The gripper of a small robot car needs a base plate. Take as datum the midpoint between the two M3 standoffs that carry it, 26.5 mm to either side. Three further M3 standoffs rise from the plate to the gripper's top: two at 20 mm to either side and 0.8 mm forward, one on the centreline 27.7 mm forward. A steel pivot post for one jaw, with a 5.04 mm spigot and an 8 mm collar, stands 12.5 mm to the right and 16.7 mm forward. It must stay square under 17 N sideways, 4 mm above the plate. Plugs stand from 9.5 mm behind the datum. The plate is in plain sight of pupils; 20,000 a year.

All the interfaces lie at one level, so this is a stamped sheet: aluminium 5052-H32, 1.5 mm, anodised black because it is seen.

The five standoffs suggest a triangle, wide at the rear over the two supports and pointed at the front standoff. Its rear edge is 4.5 mm behind the datum, clear of the plugs. The standoffs get plain 3.2 mm holes, which leave some play for assembly.

The pivot post lies near the triangle's slanted edge. A straight edge would leave only 1.4 mm of metal beside its hole, too little to press and rivet a post into. I swell the edge into a lobe of 7 mm radius round the post, which leaves 4.5 mm. That hole is punched small and reamed to 5.0 mm, so the spigot has 0.04 mm of interference and the post stands square.

CAD program (FreeCAD, mm):

```python
"""Bottom panel. x: to the car's left, y: backward, z: up from its underside; the origin lies 44.5 mm behind the midpoint between the two carrying standoffs."""

import math
import FreeCAD as App
import Part
from FreeCAD import Vector

M3_CLEAR = 3.2
MOUNT_X = 26.5
MOUNT_Y = -44.5
SHEET = 1.5
PILLARS = [(20, -45.3), (-20, -45.3), (0, -72.2)]
BOTTOM_X, BOTTOM_REAR, BOTTOM_APEX = 37.3, -40, -80.5
LOBE_R = 7  # the bottom panel swells round the pivot post
SECTOR_MODULE = 1.25
SECTOR_TEETH = 20
PIVOT_X, PIVOT_Y = SECTOR_MODULE * SECTOR_TEETH / 2, -61.2
JOURNAL_D = 5


def outline(corners):
    """A face in the XY plane from corners (x, y) or (x, y, radius)."""
    points, ends = [Vector(c[0], c[1], 0) for c in corners], []
    for k, corner in enumerate(corners):
        p, r = points[k], corner[2] if len(corner) > 2 else 0
        a, b = (points[k - 1] - p).normalize(), (points[(k + 1) % len(points)] - p).normalize()
        half = a.getAngle(b) / 2
        reach = r / math.tan(half)
        ends.append((p + a * reach, p + (a + b).normalize() * (r / math.sin(half) - r), p + b * reach) if r else (p, None, p))
    edges = []
    for (start, middle, end), following in zip(ends, ends[1:] + ends[:1]):
        if middle is not None:
            edges.append(Part.Arc(start, middle, end).toShape())
        if (following[0] - end).Length > 1e-6:
            edges.append(Part.LineSegment(end, following[0]).toShape())
    return Part.Face(Part.Wire(edges))


def mirrored(corners):
    return [(-x, *rest) for x, *rest in reversed(corners)]


def symmetric(half):
    return half + mirrored([c for c in half if c[0]])


def rounds(places, d, z0, z1):
    """Upright round bosses, or holes, at each place (x, y)."""
    return [Part.makeCylinder(d / 2, z1 - z0, Vector(x, y, z0)) for x, y in places]


MOUNTS = [(MOUNT_X, MOUNT_Y), (-MOUNT_X, MOUNT_Y)]


def pivot_lobe():
    """Corners of the lobe that carries the bottom panel's slanted edge round the pivot post."""
    apex, post = Vector(0, BOTTOM_APEX, 0), Vector(-PIVOT_X, PIVOT_Y, 0)
    along = (apex - Vector(-BOTTOM_X, BOTTOM_REAR, 0)).normalize()
    foot = apex + along * (post - apex).dot(along)
    peak = post + (foot - post).normalize() * (LOBE_R * math.sqrt(2))
    half = (peak - foot).Length
    return [(p.x, p.y, r) for p, r in ((foot - along * half, 3), (peak, LOBE_R), (foot + along * half, 3))]


BOTTOM_OUTLINE = symmetric([(0, BOTTOM_APEX, 4), (BOTTOM_X, BOTTOM_REAR, 4.4)]) + pivot_lobe()

panel = outline(BOTTOM_OUTLINE).extrude(Vector(0, 0, SHEET))
panel = panel.cut(rounds(PILLARS + MOUNTS, M3_CLEAR, 0, SHEET))
panel = panel.cut(rounds([(-PIVOT_X, PIVOT_Y)], JOURNAL_D, 0, SHEET))  # seat of the pivot post

result = panel
Part.show(result)
```
